Job: carry a drone's lift motor and its speed controller on top of the arm tube, and take away the controller's heat. 4,800 a year.

Datum: tube's centre line, under the rotor's axis; x runs outward.

- Tube: carbon, 50 mm outside, ends at x = 45. A lower half clamps it from below, meeting this part at the tube's mid-plane.
- Motor: 92 mm foot with a spigot 40 across and 2 deep. Four M6 screws at x = ±22, y = ±33.5 come up from the lower half into the foot.
- Controller: base from x = -120 to -70, 78 wide, cooled through that base. Four M4 screws, also from below, at x = -109 and -77, y = ±33.5. Its leads drop through the middle of its base into a slot in the tube, x = -111 to -71, 30 wide.

Loads: 490 N of lift, 40 N m of motor torque. Rain, dust and spray all round.

Heat and clamping both point to metal, and the quantity to a die casting in A380 with every hole cast in. Powder coat protects it.

It is an open-bottomed shell, 192 mm long and 80 wide, with a flat deck 37 mm over the tube's centre. The deck is 3 mm thick and the sides about 2.5, with draft. The controller's base lies flat on the deck, which spreads its heat into the whole shell. A dry joint would choke that: over its 27 cm², each 0.1 mm of air between base and as-cast deck costs about 1.4 K per watt, and powder coat adds to that. So a patch of 46 × 74 mm under the base is masked from the coat, and the controller is set on it in thermal paste. Less the slot and the screw holes, 24 cm² of bare metal is left; 0.2 mm of paste at 1 W/(m K), for the step at the coat's edge and the casting's unevenness, costs under 0.1 K per watt there. The base reaches 2 mm past the patch all round, and the paste is spread to the base's edge to keep spray off the bare metal.

Three cross ribs, 4.4 mm wide at their roots, are hollowed to the tube's 50 mm. Two stand at x = ±24, beside the motor's screws, so the clamping force goes almost straight into the tube. The rim stops 0.1 mm short of the mid-plane; the screws therefore draw the halves on to the tube before the rims can touch.

Bosses round the eight screws run the full height and join the side walls. A 40.3 mm hole with a lead-in centres the motor. A 40 × 30 mm slot passes the controller's leads.

The model, in FreeCAD:

```python
"""Upper mount. Carries motor and speed controller, and is their heat sink. Its saddles bear on the tube.

Here x is measured from the arm's hinge: the brief's datum, under the rotor's axis, stands at x = 655.
Powder coated, but for a patch of the deck, x = 537 to 583 and y = -37 to 37: there the controller sits on bare metal, in thermal paste.
"""

import FreeCAD as App
import Part
from FreeCAD import Vector
from math import radians, tan

TUBE_D = 50
TUBE_TO = 700
MOUNT_FROM, MOUNT_TO, MOUNT_Y, DECK = 535, 727, 40, 37
SPLIT = 0.1  # each half stands this far off the tube's middle plane; the screws draw them shut round the tube
UPPER_SADDLES = (598, 631, 679)
MOUNT_SCREW_Y, MOTOR_SCREW_X, ESC_SCREW_X = 33.5, 22, (546, 578)
ESC_WINDOW = (564, 40, 30)
MOTOR_AT = 655
PILOT_HOLE = 40.3
X = Vector(1, 0, 0)
Z = Vector(0, 0, 1)
SIDES = (-1, 1)


def outward(a, b):
    """The normal of a side of a clockwise polygon."""
    along = (b - a).normalize()
    return Vector(-along.y, along.x, 0)


def outline(points, r, narrowing, z):
    """A wire of a convex, clockwise polygon with its corners rounded, then drawn in by the narrowing."""
    points = [Vector(x, y, z) for x, y in points]
    corners = []
    for before, at, after in zip(points[-1:] + points[:-1], points, points[1:] + points[:1]):
        n1, n2 = outward(before, at), outward(at, after)
        mitre = (n1 + n2) * (1 / (1 + n1.dot(n2)))
        if r:
            centre = at - mitre * r
            middle = (n1 + n2).normalize()
            corners.append([centre + n * (r - narrowing) for n in (n1, middle, n2)])
        else:
            corners.append([at - mitre * narrowing])
    edges = []
    for corner, following in zip(corners, corners[1:] + corners[:1]):
        if r:
            edges.append(Part.Arc(*corner).toShape())
        edges.append(Part.LineSegment(corner[-1], following[0]).toShape())
    return Part.Wire(edges)


def both_sides(half):
    """A polygon from its half at positive y."""
    return [*half, *((x, -y) for x, y in half[::-1] if y)]


def post(at, along, d, length, draft=0):
    """A cylinder from a point; with draft it narrows on its way."""
    if draft:
        return Part.makeCone(d / 2, d / 2 - length * tan(radians(draft)), length, Vector(*at), along)
    return Part.makeCylinder(d / 2, length, Vector(*at), along)


def tapered(profile, start, end, draft):
    """A profile drawn from one height to another, narrowing by the draft."""
    narrowing = abs(end - start) * tan(radians(draft))
    return Part.makeLoft([profile(0, start), profile(narrowing, end)], True, True)


MOUNT_SCREWS = [(x, s * MOUNT_SCREW_Y, m) for xs, m in (([MOTOR_AT - MOTOR_SCREW_X, MOTOR_AT + MOTOR_SCREW_X], 6), (ESC_SCREW_X, 4)) for x in xs for s in SIDES]


def mount_plan(inset):
    points = both_sides([(MOUNT_FROM + inset, MOUNT_Y - inset), (MOUNT_TO - 24 - inset / 2, MOUNT_Y - inset), (MOUNT_TO - inset, 22 - inset / 2)])
    return lambda narrowing, z: outline(points, 5 - inset, narrowing, z)


def saddle_plan(x):
    y = MOUNT_Y - 1.5
    points = [(x - 2.2, -y), (x - 2.2, y), (x + 2.2, y), (x + 2.2, -y)]
    return lambda narrowing, z: outline(points, 0, narrowing, z)


def boss_plan(x, y, r):
    """Round towards the tube, and straight into the side wall, where it ends."""
    side = 1 if y > 0 else -1
    end = side * (MOUNT_Y - 0.8)

    def profile(narrowing, z):
        q = r - narrowing
        a, b = Vector(x - q, end, z), Vector(x - q, y, z)
        c, d = Vector(x + q, y, z), Vector(x + q, end, z)
        return Part.Wire([
            Part.LineSegment(a, b).toShape(),
            Part.Arc(b, Vector(x, y - side * q, z), c).toShape(),
            Part.LineSegment(c, d).toShape(),
            Part.LineSegment(d, a).toShape(),
        ])

    return profile


def window(size):
    x, length, width = size
    x0, x1 = x - (length - width) / 2, x + (length - width) / 2

    def profile(narrowing, z):
        q = width / 2 - narrowing
        a, b = Vector(x0, -q, z), Vector(x1, -q, z)
        c, d = Vector(x1, q, z), Vector(x0, q, z)
        return Part.Wire([
            Part.LineSegment(a, b).toShape(),
            Part.Arc(b, Vector(x1 + q, 0, z), c).toShape(),
            Part.LineSegment(c, d).toShape(),
            Part.Arc(d, Vector(x0 - q, 0, z), a).toShape(),
        ])

    return profile


def tube_seat():
    return post((MOUNT_FROM - 5, 0, 0), X, TUBE_D, TUBE_TO - MOUNT_FROM + 7)


def upper_mount_body():
    body = tapered(mount_plan(0), SPLIT, DECK, 1)
    return body.makeChamfer(1, [e for e in body.Edges if e.CenterOfMass.z > DECK - 0.01])


def pilot_lead_in():
    return post((MOTOR_AT, 0, DECK), -Z, PILOT_HOLE + 1.4, 0.9, 45)


under = DECK - 3
part = upper_mount_body().cut(tapered(mount_plan(2.5), SPLIT, under, 1.5))
saddles = [tapered(saddle_plan(x), under + 1, SPLIT, 1.5) for x in UPPER_SADDLES]
bosses = [tapered(boss_plan(x, y, m / 2 + 3.2), under + 1, SPLIT, 1) for x, y, m in MOUNT_SCREWS]
part = part.multiFuse(saddles + bosses).removeSplitter()
for x, y, m in MOUNT_SCREWS:
    part = part.cut(post((x, y, 0), Z, m + 1.6, DECK + 1, 0.8))
for tool in (tube_seat(), post((MOTOR_AT, 0, under), Z, PILOT_HOLE + 0.1, DECK - under, 1), pilot_lead_in(), tapered(window(ESC_WINDOW), under - 1, DECK + 1, 3)):
    part = part.cut(tool)

result = part.removeSplitter()
Part.show(result)
```
